Inside a rotor at 7,000 rpm, this cartridge traps a chamber's oil at up to 6 MPa until a pilot pressure frees it. Its stepped hole lies 40 mm from the rotor's axis. Taking the cartridge's inner end as z = 0, the hole is 10 mm wide up to a step at z = 20, where a face seal of 12 mm lies, and 14 mm beyond. The chamber's oil enters near z = 0 to 6, the supply through a 6 mm line at z = 25, and the pilot through another at z = 48. A screwed retainer presses on the end at z = 52. It holds a 5.5 mm ceramic ball with a spring of 5.2 mm outside, a 2 x 8 mm spring pin, and a spool of 8.98 mm with 3 mm of travel. 6,000 a year are needed, two for each product.

The seat must stay sharp and the spool must slide closely, so the cartridge is turned from 42CrMo4, hardened to 48 HRC and ground inside and out.

The ball seats on a 5 mm rim at z = 16.5. That is nearly its own diameter, so the seat is steep and the sideways pull of spinning can't easily roll the ball off. A 5.6 mm guide bore keeps it in line.

The spool's 9 mm bore has 3.2 times the seat's area, so a pilot well below the trapped pressure can lift the ball.

Outside, a 13.95 mm land, 17 mm long, parts supply from pilot without an O-ring that would have to pass a port. Waists of 11.6 mm at both lines spread the oil to crossed 3 mm holes. The shoulder at z = 20 closes on the face seal.

The model, in FreeCAD:

```python
"""Lock valve housing."""

import FreeCAD as App
import Part
from FreeCAD import Vector

RUN = 0.05  # play of a sliding or piloting fit
BREAK, CHAMFER = 0.3, 0.5
DRILLING_R = 34
LINE_D = 6
INLET_X = 11
PILOT_X = DRILLING_R
VALVE_BORE = 14
VALVE_STEP = 6
VALVE_TAIL_BORE = 10
LOCK_L = 52
LOCK_TAIL_D = 8
LOCK_TAIL_L = 20
LOCK_NECK_L = 3
LOCK_NECK_PLAY = 0.2
LOCK_WAIST_D = 11.6
LOCK_GUIDE = 5.6
LOCK_SEAT_D = 5
LOCK_SEAT = 16.5
LOCK_PORT = 3
LOCK_OUTLET = 14.5
SPOOL_D = 9
SPOOL_FLOOR = 27.5
SPRING_PIN_D = 2
SPRING_PIN_Z = 2.5
LOCK_X = VALVE_STEP - LOCK_TAIL_L


def half_section(outside, inside):
    """The face that is turned about z, from both sides of the piece as (diameter, z) from rear to front. A corner's third value is its chamfer: one size, or (before, after)."""
    ring = [*outside, *((*c[:2], *(s[::-1] if isinstance(s, tuple) else s for s in c[2:])) for c in inside[::-1])]
    points = [Vector(c[0] / 2, 0, c[1]) for c in ring]
    outline = []
    for k, (corner, here) in enumerate(zip(ring, points)):
        if len(corner) > 2:
            sizes = corner[2] if isinstance(corner[2], tuple) else (corner[2], corner[2])
            for to, size in zip((points[k - 1], points[(k + 1) % len(ring)]), sizes):
                outline.append(here + (to - here).normalize() * size)
        else:
            outline.append(here)
    return Part.Face(Part.makePolygon(outline + outline[:1]))


def groove(root, middle, width):
    """The ring that cuts an outer groove down to its root diameter."""
    base = Vector(0, 0, middle - width / 2)
    return Part.makeCylinder(root, width, base).cut(Part.makeCylinder(root / 2, width, base))


def cross_hole(diameter, z, out):
    """A drill right through the piece at height z, along out."""
    return Part.makeCylinder(diameter / 2, 2 * LOCK_LAND, Vector(0, 0, z) - out * LOCK_LAND, out)


LOCK_INLET, LOCK_PILOT = INLET_X - LOCK_X, PILOT_X - LOCK_X
LOCK_LAND, LOCK_NECK_D = VALVE_BORE - RUN, VALVE_TAIL_BORE - LOCK_NECK_PLAY  # the long land parts the supply line from the pilot line
LOCK_OUTSIDE = [(LOCK_TAIL_D, 0, BREAK), (LOCK_TAIL_D, LOCK_TAIL_L - LOCK_NECK_L), (LOCK_NECK_D, LOCK_TAIL_L - LOCK_NECK_L, CHAMFER), (LOCK_NECK_D, LOCK_TAIL_L), (LOCK_LAND, LOCK_TAIL_L, (0.2, 0.8)),
                (LOCK_LAND, LOCK_PILOT - LINE_D / 2, BREAK), (LOCK_WAIST_D, LOCK_PILOT - LINE_D / 2), (LOCK_WAIST_D, LOCK_L, 0.2)]
LOCK_INSIDE = [(LOCK_GUIDE, 0, 0.2), (LOCK_GUIDE, LOCK_SEAT), (LOCK_SEAT_D, LOCK_SEAT), (LOCK_SEAT_D, SPOOL_FLOOR), (SPOOL_D, SPOOL_FLOOR), (SPOOL_D, LOCK_L, BREAK)]
LOCK_WAIST = (LOCK_WAIST_D, LOCK_INLET, LINE_D)

part = half_section(LOCK_OUTSIDE, LOCK_INSIDE).revolve(Vector(0, 0, 0), Vector(0, 0, 1), 360)
part = part.cut(groove(*LOCK_WAIST))
for out in (Vector(1, 0, 0), Vector(0, 1, 0)):
    for z in (LOCK_OUTLET, LOCK_INLET, LOCK_PILOT):
        part = part.cut(cross_hole(LOCK_PORT, z, out))
part = part.cut(cross_hole(SPRING_PIN_D, SPRING_PIN_Z, Vector(1, 0, 0)))

result = part
Part.show(result)
```
